Lower carrier of a router that rides up and down on a sled. Datum: the cutter's axis and the carrier's lower face, z up.

- Grips a 69 mm barrel with a loose wedge at 50 degrees from x: 24 mm wide, back sloped 20 degrees, drawn up by an M4 bolt at radius 43.
- Linear bushings, 15 x 24 mm, at x ±104. A collared 2.9 mm tapping screw at x ±93.4 keeps each in from below.
- Lead nuts at y ±98: 10.2 mm body, flange top at z 42, two screws at 8 mm. A tower from the upper carrier stands on the same screws at z 47. Thrust is 120 N each.
- Motors, 42 mm square, stand under the nuts. With the carrier right down they reach z 11, and their couplings, 16 mm across, reach z 35.
- Swivelling arms, 64 mm in radius with longer noses, start at z 12.2. In each turns a toothed spool, 66 mm in radius, that stands out between the arm's plates, the lowest at z 24 to 30.7. One nose swings toward each nut, from one side only; this part stops the lowest one.
- A 6 mm sliding pin at 310 degrees and z 6 reaches the router's lock button; its head is 8.4 mm.
- 2,000 a year.

The nuts sit above the motors but outside the arms, so the part is a flat plate with two legs. Each leg starts at y 67.6, 3.6 mm clear of the round arms and 1.8 mm clear of the lowest spool's teeth, climbs over its motor and ends in a 5 mm ear. It is a channel 12 mm wide, set to the side from which no arm comes.

Glass-filled nylon is moulded with the honeycomb open downward. The closed upper skin, 2.4 mm thick, gives the lowest arm a smooth face. The plate is 12 mm high.

The wedge presses the barrel onto two lands, 5 mm wide and 120 degrees to each side. Three contacts seat firmly even if the ring isn't quite round. The ring stays closed, so clamping hardly spreads the bushings.

Bushing seats are reamed to 14.97 mm for a press fit, in housings 28.5 mm high. The pin's 6.2 mm hole is drilled in the same jig, through two walls with a pocket between them.

CAD program (FreeCAD, mm):

```python
"""Clamp."""

import math
import FreeCAD as App
import Part
from FreeCAD import Vector

DRAFT = 1
FINE_DRAFT = 0.6
WALL = 2.4
CORNER_R = 1.5
M3_CLEAR = 3.4
HEX_POCKET = 5.8
M3_FLATS, M4_FLATS, M4_CLEAR, CRUSH, CRUSH_RIB_R = 5.5, 7, 4.5, 0.045, 0.6  # ribs that hold a nut in its pocket
TAPPING_PILOT = 2.3
ROD_X = 104
BUSH_L = 24
BUSH_Z = 2.5
BUSH_SEAT = 14.97
BUSH_DRILL = 14.5
SCREW_Y = 98
NUT_CIRCLE = 16
BARREL_D = 69  # DeWalt DWP611
CLAMP_H = 12
CLAMP_R = 48
CLAMP_BORE = 69.6
CLAMP_PITCH = 12.7
CELL_R, CELL_ROOT_R = 0.85, 0.6  # of the honeycomb; larger radii would leave lumps under the ribs
WING_W, WING_END_R, HOUSING_R, HOUSING_H, KEEPER_X, KEEPER_L = 22, 14, 11, 28.5, 93.4, 6.5
TONGUE_W = 23
NUT_SEAT = 10.35
LEG_Y, LEG_FOOT_Y, LEG_STOP, LEG_RIB, BRACE_Y, BRACE_Z = 67.6, 76.4, 0.9, 3.4, 86.3, 21  # the lower clamp's legs
EAR_Z, EAR_T, NUT_EAR_R = 42, 5, 11.8
WEDGE_ANGLE, WEDGE_W, WEDGE_BOLT_R, WEDGE_SLOPE, WEDGE_BACK, WEDGE_BOSS_R = 50, 24, 43, 20, 49.5, 53
WEDGE_Z = -1.3
WEDGE_H = 5.3
WEDGE_DRAW = 2
WEDGE_NUT_Z = 8
LAND_W = 5
LOCK_ANGLE = 310
PUSHER_HOLE = 6.2
PUSHER_HEAD_D = 8.4
PUSHER_HEAD_H = 2
Z_AXIS = Vector(0, 0, 1)


def polar(radius, angle):
    return radius * math.cos(math.radians(angle)), radius * math.sin(math.radians(angle))


def slope(angle):
    return math.tan(math.radians(angle))


def both_sides(points):
    """The points and their mirror images across the x axis, in one round."""
    return [(x, -y) for x, y in points] + points[::-1]


WEDGE_CORES = both_sides([(38.8, 9.3), (47.5, 9.3)])  # in the wedge's frame
LOCK_FACE = BARREL_D / 2 + 0.1
NUT_HOLES = [polar(NUT_CIRCLE / 2, 90 * k) for k in range(4)]
NUT_SCREWS = NUT_HOLES[::2]


def placed(shape, x, y, turn=0):
    """The shape moved to (x, y), then turned about the z axis."""
    return shape.translated(Vector(x, y, 0)).rotated(Vector(0, 0, 0), Z_AXIS, turn)


def traced(arcs):
    """A closed wire of arcs (centre x, y, radius, first and last angle) and the lines between them; radius 0 makes a corner."""
    points = [[Vector(x, y, 0) + Vector(*polar(r, t), 0) for t in (a, (a + b) / 2, b)] for x, y, r, a, b in arcs]
    edges = []
    for k, (start, middle, end) in enumerate(points):
        before = points[k - 1][2]
        if before.distanceToPoint(start) > 1e-6:
            edges.append(Part.LineSegment(before, start).toShape())
        if start.distanceToPoint(end) > 1e-6:
            edges.append(Part.Arc(start, middle, end).toShape())
    return Part.Wire(edges)


def drafted(outline, z0, z1, angle=DRAFT):
    """A prism from z0 up or down to z1, narrowing by the draft; outline(inset) draws its wire."""
    near = outline(0).translated(Vector(0, 0, z0))
    far = outline(abs(z1 - z0) * slope(angle)).translated(Vector(0, 0, z1))
    return Part.makeLoft([near, far], True, True)


def peg(d, z0, z1, angle=DRAFT):
    """A round boss or hole, d across at z0, narrowing toward z1."""
    height, base, way = abs(z1 - z0), Vector(0, 0, z0), Vector(0, 0, z1 - z0)
    if not angle:
        return Part.makeCylinder(d / 2, height, base, way)
    return Part.makeCone(d / 2, d / 2 - height * slope(angle), height, base, way)


def turned(profile):
    """A body of revolution about z, from its (radius, z) corners."""
    points = [Vector(r, 0, z) for r, z in profile]
    return Part.Face(Part.makePolygon(points + points[:1])).revolve(Vector(0, 0, 0), Z_AXIS, 360)


def hexagon(flats, rotation=0, inset=0):
    radius = (flats / 2 - inset) / math.cos(math.radians(30))
    return Part.makePolygon([Vector(*polar(radius, rotation + 60 * (k % 6)), 0) for k in range(7)])


def oblong(x0, x1, y0, y1, radius=0, inset=0):
    r = radius - inset if radius else 0
    left, right, low, high = x0 + inset + r, x1 - inset - r, y0 + inset + r, y1 - inset - r
    return traced([(right, low, r, -90, 0), (right, high, r, 0, 90), (left, high, r, 90, 180), (left, low, r, 180, 270)])


def block(x0, x1, y0, y1, z0, z1, radius=0, angle=DRAFT):
    return drafted(lambda inset: oblong(x0, x1, y0, y1, radius, inset), z0, z1, angle)


def nut_trap(mouth, floor, through, flats=M3_FLATS, hole=M3_CLEAR, rotation=0):
    """A nut's pocket with three crush ribs, so that the nut stays in it without its bolt."""
    out, r = math.copysign(1, mouth - floor), CRUSH_RIB_R
    width = flats + HEX_POCKET - M3_FLATS + 2 * abs(floor - mouth) * slope(FINE_DRAFT)
    trap = drafted(lambda inset: hexagon(width, rotation, inset), mouth, floor, FINE_DRAFT)
    rib = turned([(0, floor), (r, floor), (r - 0.02, floor + 2 * out), (r / 2, floor + 3.2 * out), (0, floor + 3.2 * out)])
    for k in range(3):
        trap = trap.cut(placed(rib, *polar(flats / 2 - CRUSH + r, rotation + 30 + 120 * k)))
    return trap.fuse(peg(hole, floor, through, 0))


def honeycomb(field, pitch, rib, least):
    """The hexagonal cells that fill a field; splinters narrower than least are left solid."""
    cell, box, row = Part.Face(hexagon(pitch - rib, 30)), field.BoundBox, pitch * math.sqrt(3) / 2
    grid = [placed(cell, (i + j % 2 / 2) * pitch, j * row)
            for j in range(math.floor(box.YMin / row), math.ceil(box.YMax / row) + 1)
            for i in range(math.floor(box.XMin / pitch) - 1, math.ceil(box.XMax / pitch) + 1)]
    cells = [face for c in grid for face in c.common(field).Faces]
    return [c for c in cells if 2 * c.Area / c.OuterWire.Length > least]


def pocket(cell, top, floor, corner, root):
    """A drafted pocket round a cell of corner centres, with the root radius round its floor."""
    prism = drafted(lambda inset: cell.OuterWire.makeOffset2D(corner - inset).Wires[0], top, floor)
    return prism.makeFillet(root, [e for e in prism.Edges if abs(e.CenterOfMass.z - floor) < 0.01])


def clamp_outline(tongue, inset=0):
    wing_r, tongue_r = 16, 8  # fillets
    wing_y = WING_W / 2 + wing_r
    end_x = math.sqrt((WING_END_R + wing_r) ** 2 - wing_y ** 2)
    ring_x = math.sqrt((CLAMP_R + wing_r) ** 2 - wing_y ** 2)
    tongue_x = TONGUE_W / 2 + tongue_r
    tongue_y = math.sqrt((CLAMP_R + tongue_r) ** 2 - tongue_x ** 2)
    at_end = math.degrees(math.atan2(wing_y, -end_x))
    at_wing = math.degrees(math.atan2(wing_y, ring_x))
    at_tongue = math.degrees(math.atan2(tongue_y, tongue_x))
    quarter = [
        (ROD_X - end_x, wing_y, wing_r + inset, at_end - 180, -90),
        (ring_x, wing_y, wing_r + inset, -90, at_wing - 180),
        (0, 0, CLAMP_R - inset, at_wing, at_tongue),
        (tongue_x, tongue_y, tongue_r + inset, at_tongue + 180, 180),
        (TONGUE_W / 2 - inset, tongue - inset, 0, 0, 0),
    ]
    half = [(ROD_X, 0, WING_END_R - inset, -at_end, at_end)] + quarter
    half += [(-x, y, r, 180 - b, 180 - a) for x, y, r, a, b in reversed(quarter)]
    return traced(half + [(-x, -y, r, a + 180, b + 180) for x, y, r, a, b in half])


def wedge_room(z0, z1, play=0):
    """The wedge (along +x from the barrel), or with play the slot that it is drawn into."""
    sections = []
    for z in (z0, z1):
        half = WEDGE_W / 2 + play - z * slope(DRAFT)
        section = oblong(BARREL_D / 2 - 4, WEDGE_BACK - z * slope(WEDGE_SLOPE), -half, half)
        sections.append(section.translated(Vector(0, 0, z)))
    return Part.makeLoft(sections, True, True)


def clamp_field(tongue, solid):
    """Where the centres of the honeycomb's corner radii may lie. It keeps out of solid: (turn, x0, x1, y0, y1)."""
    ring = Part.Face(Part.Wire(Part.makeCircle(BARREL_D / 2 + WALL + CELL_R)))
    seat = Part.Face(Part.Wire(Part.makeCircle(WING_END_R + 2 + CELL_R)))
    keep_out = [placed(ring, 0, 0, WEDGE_ANGLE), placed(seat, ROD_X, 0), placed(seat, ROD_X, 0, 180)]
    for turn, x0, x1, y0, y1 in solid + [(WEDGE_ANGLE, 0, WEDGE_BOSS_R, -WEDGE_W / 2 - 3, WEDGE_W / 2 + 3)]:
        keep_out.append(placed(Part.Face(oblong(x0, x1, y0, y1, inset=-CELL_R)), 0, 0, turn))
    field = Part.Face(clamp_outline(tongue, WALL + CELL_R))
    for face in keep_out:
        field = field.cut(face)
    return field


def clamp_plate(tongue, parting, solid):
    """Ring, wings with bushing seats, wedge slot, and tongues that reach so far. The honeycomb keeps out of solid."""
    far = CLAMP_H - parting
    plate = drafted(lambda inset: clamp_outline(tongue, inset), parting, far)
    boss = block(0, WEDGE_BOSS_R, -WEDGE_W / 2 - 3.5, WEDGE_W / 2 + 3.5, parting, far, 3)
    plate = plate.fuse(placed(boss, 0, 0, WEDGE_ANGLE)).removeSplitter()
    plate = plate.cut(peg(CLAMP_BORE + 0.25, 0, CLAMP_H, FINE_DRAFT))
    land = block(BARREL_D / 2, CLAMP_BORE / 2 + 1, -LAND_W / 2, LAND_W / 2, 0, CLAMP_H, angle=0)
    for turn in (WEDGE_ANGLE + 120, WEDGE_ANGLE - 120):  # the wedge presses the barrel onto two straight lands
        plate = plate.fuse(placed(land, 0, 0, turn))

    holes = []
    seat, floor = BUSH_SEAT / 2, BUSH_Z + BUSH_L
    bushing = turned([(0, 0), (seat + 0.5, 0), (seat, BUSH_Z), (seat, floor), (BUSH_DRILL / 2, floor), (6, floor + 0.75), (6, HOUSING_H), (0, HOUSING_H)])
    for turn in (0, 180):  # LM8UU seats, reamed; the bushings are pressed in from the outer face against a lip
        plate = plate.fuse(placed(peg(2 * HOUSING_R, CLAMP_H, HOUSING_H), ROD_X, 0, turn))
        holes.append(placed(bushing, ROD_X, 0, turn))
        holes.append(placed(peg(2 * HOUSING_R - 1, 0, 1, 30), ROD_X, 0, turn))
        holes.append(placed(peg(8.6, 0, BUSH_Z), KEEPER_X, 0, turn))
        holes.append(placed(peg(TAPPING_PILOT, BUSH_Z, BUSH_Z + KEEPER_L + 1, 0), KEEPER_X, 0, turn))
        for y in (-6, 6):  # cored out
            holes.append(placed(peg(4.4, 0, CLAMP_H - WALL), KEEPER_X + 0.4, y, turn))
        for k in range(-3, 4):
            x, y = polar(HOUSING_R, 35 * k)
            holes.append(placed(peg(2.8, 0, CLAMP_H - 4), ROD_X + x, y, turn))
    plate = plate.removeSplitter()

    holes.append(placed(wedge_room(0, WEDGE_Z + WEDGE_H + WEDGE_DRAW, 0.3), 0, 0, WEDGE_ANGLE))
    holes.append(placed(nut_trap(CLAMP_H, WEDGE_NUT_Z, 0, M4_FLATS, M4_CLEAR, 30), WEDGE_BOLT_R, 0, WEDGE_ANGLE))
    for x, y in WEDGE_CORES:
        holes.append(placed(peg(5.5, CLAMP_H, WEDGE_NUT_Z), x, y, WEDGE_ANGLE))
    for hole in holes:
        plate = plate.cut(hole)

    cells = honeycomb(clamp_field(tongue, solid), CLAMP_PITCH, 2 + 2 * CELL_R, least=0.04)
    return plate.cut([pocket(cell, -0.5, CLAMP_H - WALL, CELL_R, CELL_ROOT_R) for cell in cells])


def leg_underside():
    """(y, z) from the tongue's end, out past the stepper and up to the nut's ear."""
    return [(LEG_FOOT_Y, CLAMP_H), (BRACE_Y - 1, BRACE_Z), (BRACE_Y, EAR_Z)]


def clamp_moulding():
    """The lower clamp. Each leg is a channel that stands aside from the one arm that swings toward it, and carries a lead nut under its ear."""
    top, back = EAR_Z + EAR_T, -TONGUE_W / 2
    solid = [(LOCK_ANGLE, 0, CLAMP_R, -PUSHER_HEAD_D / 2 - WALL, PUSHER_HEAD_D / 2 + WALL)]
    for turn in (0, 180):
        solid.append((turn, LEG_STOP - LEG_RIB - 0.8, LEG_STOP, 0, LEG_FOOT_Y))
        solid.append((turn, back, 0, LEG_Y, LEG_FOOT_Y))

    side = [(LEG_Y, CLAMP_H), *leg_underside(), (SCREW_Y, EAR_Z), (SCREW_Y, top), (LEG_Y + 0.6, top)]
    points = [Vector(-TONGUE_W, y, z) for y, z in side]
    leg = Part.Face(Part.makePolygon(points + points[:1])).extrude(Vector(2 * TONGUE_W, 0, 0))
    leg = leg.common(block(back, LEG_STOP, 0, 2 * SCREW_Y, CLAMP_H, top, angle=FINE_DRAFT))
    leg = leg.fuse(placed(peg(2 * NUT_EAR_R, EAR_Z, top), 0, SCREW_Y)).removeSplitter()
    leg = leg.cut(placed(peg(NUT_SEAT, top, EAR_Z, FINE_DRAFT), 0, SCREW_Y))
    for x, y in NUT_SCREWS:
        leg = leg.cut(placed(peg(M3_CLEAR, top, EAR_Z, 0), x, SCREW_Y + y))

    clamp = clamp_plate(LEG_FOOT_Y, CLAMP_H, solid)
    channel = block(back + LEG_RIB, LEG_STOP - LEG_RIB, LEG_Y + LEG_RIB, SCREW_Y, 0, EAR_Z, CORNER_R, FINE_DRAFT)
    for turn in (0, 180):
        clamp = clamp.fuse(placed(leg, 0, 0, turn))
        clamp = clamp.cut(placed(channel, 0, 0, turn))

    # room for the pusher's head, and a pocket between the two walls that guide it
    half, seat = PUSHER_HEAD_D / 2 + 0.4, LOCK_FACE + PUSHER_HEAD_H + 0.2
    head = block(BARREL_D / 2 - 2, seat, -half, half, 0, CLAMP_H / 2 + half)
    guide = block(seat + WALL, CLAMP_R - WALL - 0.4, -half, half, 0, CLAMP_H - WALL, 1)
    for room in (head, guide):
        clamp = clamp.cut(placed(room, 0, 0, LOCK_ANGLE))
    return clamp


clamp = clamp_moulding()
pusher_hole = Part.makeCylinder(PUSHER_HOLE / 2, CLAMP_R + 1, Vector(0, 0, CLAMP_H / 2), Vector(*polar(1, LOCK_ANGLE), 0))

result = clamp.cut(pusher_hole).removeSplitter()
Part.show(result)
```
